- The top of a grapple's slewing frame: it hangs the frame and both shells from a slewing ring.
- Datum: slew axis and the plate's upper face.
- Above: the ring's inner race, 398 mm across and 305 mm inside its teeth, with 20 M16 threads on a 362 mm circle. The outer race's screws, on a 456 mm circle, must be reached from below with a straight driver.
- Centre: an oil rotor with a 69.9 mm spigot and four M10 screws on a 90 mm circle.
- A pinion 117.5 mm off the axis needs a way in for key and grease.
- Sides: two 25.4 mm plates with their top edges 25.4 mm down. Their outer faces are 252 mm from the axis, and bend inward 12 degrees from 130 mm along, with an inside radius of 76.2 mm.
- Ends: sloping plates start 238 mm along.
- Below: oil fittings need room up to 25.4 mm under the datum, within about 150 mm of the axis.
- Further down: a welded belly plate, open only through 25 mm driver holes and a notch at one end. They lie under the inner race's screws, the first at 9 degrees, under the outer screws' circle at -45 degrees and under the pinion's at -55 degrees, all anticlockwise as seen from above, from the end of the frame without the notch.
- Load: 118 kN m tilting.
- 150 a year.

The ring must sit flat and true under 118 kN m, which puts 65 kN on the worst screw. I take 38.1 mm S355 plate, cut by plasma and milled on both faces.

The lower 12.7 mm is stepped in to fit between the side plates, and the upper 25.4 mm rests on their edges. The step locates the sides for welding and gives seams inside and out. The outer faces are flush, so the outer seam fills a vee ground 6 mm deep. Underneath, a 310 mm recess brings the middle back to 25.4 mm for the oil fittings.

On top, a seat 4 mm deep and 398.1 mm across centres the race. The 20 screw holes are 17.5 mm, counterbored 26 mm from below, which leaves 21.4 mm of plate under each head.

The centre hole is 70 mm, with four M10 threads round it. One 25 mm hole on the outer screws' circle serves them all, because slewing brings each one over it. A 24 mm threaded hole at the pinion's radius takes a plug.

The counterbores are milled in the loose plate, because a 26 mm cutter can't pass the belly plate's 25 mm holes. Ring seat and the holes themselves are machined from above after welding, when the frame has stopped moving.

The part in FreeCAD (millimetres):

```python
"""Frame top. The origin is on the slew axis at the plate's lowest face, so the brief's datum, the upper face, is at z = 38.1; x runs along the frame, away from the belly plate's notch."""

import math
import FreeCAD as App
import Part
from FreeCAD import Vector

T25 = 25.4
T38 = 38.1
LEAD_IN = 1  # chamfer of bores
PLAY = 0.1  # of the inner race in its seat, on the diameter
CLEARANCE = {8: 9, 10: 11, 12: 13.5, 16: 17.5}  # ISO 273 holes
RING_SCREW = 16
UNION_SCREW = 10
KEY_HOLE = 25  # lets a straight driver and an M16 socket screw through
FRAME_HALF = 252
TOP_HALF = 238
TOP_LAND, TOP_RECESS, TOP_SINK = T38 - T25, 310, 26  # the top hangs down between the sides, and is let in for the oil fittings and the ring's screws
CREASE_X, CREASE_ANGLE, CREASE_R = 130, 12, 3 * T25
RACE_D = 398
SEAT_DEEP = 4
OUTER_BOLTS, INNER_BOLTS = (228, 24, 7.5), (181, 20, 9)  # radius, count, first angle
KEY_HOLE_AT = -45  # in the frame's top and belly: slewing brings each screw of the outer race over it
MODULE = 5
RING_TEETH = 62
PINION_TEETH = 15
MOTOR_X = -MODULE * (RING_TEETH - PINION_TEETH) / 2
SERVICE_HOLE_AT, SERVICE_PLUG = -55, (24, 1.5)  # slewed under the pinion, it lets a key at the pinion's screw and grease at the teeth
ROTOR_SPIGOT = 70
ROTOR_BOLTS = (45, 4, 45)


def turn(point, angle):
    c, s = math.cos(math.radians(angle)), math.sin(math.radians(angle))
    return point[0] * c - point[1] * s, point[0] * s + point[1] * c


def bolt_circle(radius, count, first):
    return [turn((radius, 0), first + 360 * k / count) for k in range(count)]


TOP_SEAT = (300, RACE_D + PLAY)  # milled for the slewing ring's inner race
SERVICE_HOLE, OUTER_KEY_HOLE = turn((-MOTOR_X, 0), SERVICE_HOLE_AT), turn((OUTER_BOLTS[0], 0), KEY_HOLE_AT)


def frame_plan(depth):
    """The frame's top from above, as wide as the sides are at a depth from their inner faces."""
    radius = CREASE_R + depth
    centre = Vector(CREASE_X, FRAME_HALF - T25 - CREASE_R, 0)
    outer, middle, inner = [centre + Vector(*turn((0, radius), -a), 0) for a in (CREASE_ANGLE, CREASE_ANGLE / 2, 0)]
    end = outer.y - (TOP_HALF - outer.x) * math.tan(math.radians(CREASE_ANGLE))
    corner = Vector(TOP_HALF, end, 0)
    corner_2, outer_2, middle_2, inner_2 = [Vector(-p.x, p.y, 0) for p in (corner, outer, middle, inner)]
    half = [
        Part.LineSegment(corner, outer).toShape(),
        Part.Arc(outer, middle, inner).toShape(),
        Part.LineSegment(inner, inner_2).toShape(),
        Part.Arc(inner_2, middle_2, outer_2).toShape(),
        Part.LineSegment(outer_2, corner_2).toShape(),
        Part.LineSegment(corner_2, -corner).toShape(),
    ]
    other_half = [e.rotated(Vector(0, 0, 0), Vector(0, 0, 1), 180) for e in half]
    return Part.Face(Part.Wire(half + other_half))


def hole(diameter, point, height=T38):
    return Part.makeCylinder(diameter / 2, height, Vector(point[0], point[1], 0))


lower = frame_plan(0).extrude(Vector(0, 0, TOP_LAND))
upper = frame_plan(T25).translated(Vector(0, 0, TOP_LAND)).extrude(Vector(0, 0, T25))
top = lower.fuse(upper).removeSplitter()

top = top.cut(hole(TOP_RECESS, (0, 0), TOP_LAND))
seat_inside, seat_outside = [Part.makeCylinder(d / 2, SEAT_DEEP, Vector(0, 0, T38 - SEAT_DEEP)) for d in TOP_SEAT]
top = top.cut(seat_outside.cut(seat_inside))

top = top.cut(hole(ROTOR_SPIGOT, (0, 0)))
top = top.cut(Part.makeCone(ROTOR_SPIGOT / 2, ROTOR_SPIGOT / 2 + LEAD_IN, LEAD_IN, Vector(0, 0, T38 - LEAD_IN)))

for point in bolt_circle(*INNER_BOLTS):
    top = top.cut(hole(CLEARANCE[RING_SCREW], point))
    top = top.cut(hole(TOP_SINK, point, TOP_LAND))
for point in bolt_circle(*ROTOR_BOLTS):
    top = top.cut(hole(UNION_SCREW, point))
top = top.cut(hole(SERVICE_PLUG[0], SERVICE_HOLE))
top = top.cut(hole(KEY_HOLE, OUTER_KEY_HOLE))

result = top.removeSplitter()
Part.show(result)
```
